When an exoskeleton loses power, its knee brakes stay shut. A helper must free each one with a finger, from behind, to seat the wearer. The brake has a detented release shaft; this part turns it.

Datum: the shaft's axis and the outer end face of the lower thigh cover.
- Shaft: 5 mm across, with a flat 1 mm deep facing forward. It ends 2.3 mm below the face, and the flat starts 8.1 mm below it.
- The shaft lies under a 9.6 mm hole in the cover.
- The upper thigh cover stands only 4 mm above the face at the shortest leg setting.
- Both covers end 24.8 mm behind the shaft. The part must be found by touch there.
- Swing: 45°.
- Indoors; 120 a year.

The 4 mm gap between the covers sets the shape: a flat arm 3 mm thick, with 0.5 mm free above and below. It reaches 26.8 mm to the rear, so its tip stands 2 mm out of the covers, where a finger finds it without inviting a chance knock. It widens from 8 mm at the hub to 12 mm at the tip.

The hub is 9 mm across and passes the cover's hole with 0.3 mm all round. Inside is a blind D-shaped bore, 5.8 mm deep, with 0.15 mm of gap all round for adhesive. The flat carries the turning force, and the bond keeps the lever on and takes up the slack at the flat. Powder printing holds such a bore only to about ±0.2 mm, so a gap of 0.08 mm, 0.16 mm across the shaft, could leave it 0.04 mm too tight. The 0.3 mm across the shaft leaves 0.1 to 0.5 mm of play, and the lever slides on without scraping. The adhesive is an epoxy paste, which fills such a gap and doesn't run down into the brake. While it is soft, 0.3 mm of play over 5.8 mm of bore lets the tip tilt by 1.4 mm, enough to touch a cover. So the arm rests on a 0.5 mm strip on the lower cover until the paste is hard, with the hub centred in the hole.

Printed in PA12 powder, hub, bore and arm come out as one piece without tools. It is painted with its bore plugged, and goes on after the cover.

The model, in FreeCAD:

```python
"""Release lever. Lies in the gap between the two covers, its tip at their rear. Flicked aside, it frees the knee without power; the gearing still damps the fall.

Z runs up the release shaft's axis, X points forward. z = 0 is level with the drive's cross shaft, 100.1 mm below the lower cover's outer end face."""

import math
import FreeCAD as App
import Part
from FreeCAD import Vector

THIGH = 370
BOND_GAP = 0.15  # round a shaft that is bonded into a printed piece; the print can take 0.1 of it
HALF_W = 28
HALF_LENGTH = THIGH / 2
ROUND_Y = -31  # centre of the round rear edge
COVER_TO = 183
COVER_WALL = 2
COVER_REAR = ROUND_Y - HALF_W - COVER_WALL - 0.8
BELT_PITCH = 3
BELT_TEETH = 89
PULLEY_TEETH = 32
BELT_SPAN = (BELT_TEETH - PULLEY_TEETH) * BELT_PITCH / 2 - 0.25  # the belt goes on slack
MOTOR_Y = -20
CROSS_R = math.sqrt(BELT_SPAN**2 - MOTOR_Y**2)  # the cross shaft, along the thigh
BARREL_TO = 62
CAP_T = 4
BRAKE_L = 25
RELEASE_R = 17
RELEASE_D = 5
RELEASE_HUB = 9
RELEASE_FLAT, RELEASE_TOP = (BARREL_TO + CAP_T + BRAKE_L + 1, COVER_TO - COVER_WALL - CROSS_R - 0.3), HALF_LENGTH - CROSS_R + 1.5


def release_flat(low, high, grow=0):
    shaft = Part.makeCylinder(RELEASE_D / 2 + grow, high - low, Vector(0, 0, low))
    x = RELEASE_D / 2 - 1 + grow
    return shaft.cut(Part.makeBox(RELEASE_D - x, 2 * RELEASE_D, high - low + 2, Vector(x, -RELEASE_D, low - 1)))


tip = COVER_REAR - MOTOR_Y + RELEASE_R - 2
hub = Part.makeCylinder(RELEASE_HUB / 2, RELEASE_TOP - RELEASE_FLAT[0], Vector(0, 0, RELEASE_FLAT[0]))

corners = [(0, -4), (0, 4), (tip, 6), (tip, -6)]
points = [Vector(x, y, RELEASE_TOP - 3) for x, y in corners]
arm = Part.Face(Part.makePolygon(points + points[:1])).extrude(Vector(0, 0, 3))
tip_edges = [e for e in arm.Edges if abs(e.CenterOfMass.x - tip) < 0.01 and e.BoundBox.ZLength > 1]
arm = arm.makeFillet(2, tip_edges)

lever = hub.fuse(arm).removeSplitter()
lever = lever.cut(release_flat(*RELEASE_FLAT, BOND_GAP))

result = lever
Part.show(result)
```
